- Wets the floor evenly ahead of a 396 mm wide scrubbing roller in a floor cleaning robot.
- Flow: 0.05 to 0.3 L/min of water with detergent.
- Datum: the chamber's front face on the centre line, level with the chamber's top; x left, y rear, z up.
- The front wall is flat from z −22 to −62. It has M3 threads at x ±140, z −37, for clips that hold a 6 mm round bar.
- The supply hose, for a 6 mm end, comes to (183, 45, 14), above the chamber's top, and pushes on from the rear.
- Wheel feet stand out of the wall at x ±73 to ±99, with their tops at z −31. Their nuts begin 11 mm ahead of the wall.
- The roller motor, 52 mm across, lies along x from −92 to −202, with its axis at y −14.1, z 2.6. The plate that carries it stands across the bar's right end at x −202.
- The bar rises and falls with the chamber.
- Quantity: 3,000 a year.

A single bent tube can be both manifold and inlet, with no joint to leak. I use stainless 304, 6 mm outside with a 1 mm wall, which fits clips and hose. The straight run lies 4 mm ahead of the wall at z −27 and passes 1 mm above the wheel feet and 2.3 mm clear of the motor. At x 183 it turns up and then back over the chamber's top to the hose, with bends of 12 mm radius. The right end stays open for a push-on cap, so the tube can be flushed. The tube stands only 1 mm off the wall there, so I choose a rubber cap with a 1 mm wall, 8 mm outside when it sits on the tube. It just touches the chamber's wall and clears the motor by 1.3 mm; a 9 mm cap would overlap the chamber's wall by 0.5 mm.

Seven jets of 1 mm, 56 mm apart, point straight down and span 336 mm. At 0.3 L/min the water leaves them at 5,000 / (7 × 0.785) = 0.9 m/s, but flows in the 4 mm bore at only 0.4 m/s, so the far jets get nearly as much as the near ones. At 0.05 L/min the jets only drip, and how evenly they do so must be tested.

CAD program (FreeCAD, mm):

```python
"""Spray bar. A tube along the chamber's front; its jets wet the floor ahead of the leading roller.

The brief's datum lies at (0, -270, 98) here: HOOD_FRONT and HOOD_TOP are the chamber's front and top.
"""

import math

import FreeCAD as App
import Part
from FreeCAD import Vector

UP = Vector(0, 0, 1)
DOWN = Vector(0, 0, -1)
LEFT = Vector(1, 0, 0)
REAR = Vector(0, 1, 0)
HOOD_TOP = 98
HOOD_FRONT = -270
SPRAY_D = 6
SPRAY_WALL = 1
SPRAY_R = 12
SPRAY_Z = 71
SPRAY_INLET = 183
JET_D = 1
SPRAY_HOLES = range(-168, 169, 56)
SPRAY_Y = HOOD_FRONT - SPRAY_D / 2 - 1  # leaves room for a cap of 8 outside on the right end


def bend(corner, way_in, way_out):
    """The arc of SPRAY_R that rounds a square corner of the path."""
    middle = corner + (way_out - way_in) * (SPRAY_R * (1 - math.sqrt(0.5)))
    return Part.Arc(corner - way_in * SPRAY_R, middle, corner + way_out * SPRAY_R).toShape()


def sweep(radius):
    profile = Part.Wire([Part.Circle(SPRAY_PATH[0], LEFT, radius).toShape()])
    return path.makePipeShell([profile], True, False)


SPRAY_PATH = [Vector(*p) for p in ((-SPRAY_INLET, SPRAY_Y, SPRAY_Z), (SPRAY_INLET, SPRAY_Y, SPRAY_Z), (SPRAY_INLET, SPRAY_Y, HOOD_TOP + 14), (SPRAY_INLET, -225, HOOD_TOP + 14))]

start, low, high, end = SPRAY_PATH
path = Part.Wire([
    Part.LineSegment(start, low - LEFT * SPRAY_R).toShape(),
    bend(low, LEFT, UP),
    Part.LineSegment(low + UP * SPRAY_R, high - UP * SPRAY_R).toShape(),
    bend(high, UP, REAR),
    Part.LineSegment(high + REAR * SPRAY_R, end).toShape(),
])

bar = sweep(SPRAY_D / 2).cut(sweep(SPRAY_D / 2 - SPRAY_WALL))
for x in SPRAY_HOLES:
    bar = bar.cut(Part.makeCylinder(JET_D / 2, SPRAY_D, Vector(x, SPRAY_Y, SPRAY_Z), DOWN))

result = bar
Part.show(result)
```
